- Joins a screwdriver's holder and its push lug to the carriage of a miniature linear guide; moves 30 mm up and down.
- Datum: the carriage's centre, on its mounting face; X to the right, Z up.
- Carriage 27 mm wide and 34 mm high, with M3 threads at X ±10, Z ±7.5.
- Screwdriver holder on the front: 42 mm wide, from Z = −21 to −11, with M3 threads at X ±10, Z −16. Its screws come from behind, where the carriage covers them.
- Push lug below, from X = 5 to 42, its top face at Z = −37, held by two M2.5 x 14 screws at X 9 and 17; 6 mm of each stands above that face.
- A spring pushes the lug down with up to 48 N at X = 33.
- One thousand a year, used indoors.

A flat plate with holes from three sides is quick to mill from 6061 bar, and the moving weight stays low. It is 42 mm wide to match the holder, 52 mm high and 5 mm thick.

Thickness follows from the screws. The lug's M2.5 threads run up into the lower edge and keep 1.25 mm of metal on either side. They are 7.5 mm deep for the 6 mm of screw.

All M3 screws are countersunk. The holder's two come from behind and must lie flush, because the carriage sits on top of them, so the holder goes on first. The carriage's four come from the front, and their heads just clear the holder's upper edge.

The 48 N push is off to one side. Tipping about the lug's far end it pulls the nearer M2.5 with about 100 N, which is light for that screw.

The part in CadQuery (millimetres):

```python
"""Slide plate. The carriage's centre, on its mounting face, is at (0, -54, -55) here; the plate's front looks along -Y."""

import cadquery as cq

PITCH = {2: 0.4, 2.5: 0.45, 3: 0.5, 4: 0.7, 5: 0.8, 6: 1}
CLEAR = {2: 2.4, 2.5: 2.9, 3: 3.4, 4: 4.5, 5: 5.5, 6: 6.6}
PLATE_Y = -33
PLATE_THICK = 8
PLATE_FRONT = PLATE_Y - PLATE_THICK
CARRIAGE_Z = -55
CARRIAGE_HEIGHT = 13
SLIDE_Y, SLIDE_THICK, SLIDE_HALF, SLIDE_TOP, SLIDE_FOOT = PLATE_FRONT - CARRIAGE_HEIGHT, 5, 21, -40, -92
CLAMP_Z = -76
CLAMP_THICK = 10
SADDLE_SCREW_X = 10
LUG_SCREWS = (9, 17)


def tap_cutter(d, depth):
    """A blind tapped hole from the origin up along +Z: the thread, then the core drill's end."""
    r, core = d / 2, round(d - PITCH[d], 2) / 2
    drill_depth = depth + 3 * PITCH[d]
    return (
        cq.Workplane("XZ")
        .polyline([(0, 0), (r, 0), (r, depth), (core, depth), (core, drill_depth), (0, drill_depth + 0.6 * core)])
        .close()
        .revolve(360, (0, 0), (0, 1))
    )


SLIDE_FRONT = SLIDE_Y - SLIDE_THICK
CLAMP_MID = CLAMP_Z + CLAMP_THICK / 2
SLIDE_MID = SLIDE_Y - SLIDE_THICK / 2
CARRIAGE_SCREWS = [(x, CARRIAGE_Z + z) for x in (-10, 10) for z in (-7.5, 7.5)]  # MGN12C

part = cq.Workplane("XY").box(2 * SLIDE_HALF, SLIDE_THICK, SLIDE_TOP - SLIDE_FOOT).translate(
    (0, SLIDE_MID, (SLIDE_TOP + SLIDE_FOOT) / 2)
)

# carriage screws, sunk in the front
part = (
    part.copyWorkplane(cq.Workplane("XZ", origin=(0, SLIDE_FRONT, 0)))
    .pushPoints(CARRIAGE_SCREWS)
    .cskHole(CLEAR[3], 6.7, 90)
)

# lug screws, tapped into the foot
lug_tap = tap_cutter(2.5, 7.5)
for x in LUG_SCREWS:
    part = part.cut(lug_tap.translate((x, SLIDE_MID, SLIDE_FOOT)))

# saddle screws, sunk in the back
part = (
    part.copyWorkplane(cq.Workplane("ZX", origin=(0, SLIDE_Y, 0)))
    .pushPoints([(CLAMP_MID, s * SADDLE_SCREW_X) for s in (-1, 1)])
    .cskHole(CLEAR[3], 6.7, 90)
)

result = part
```
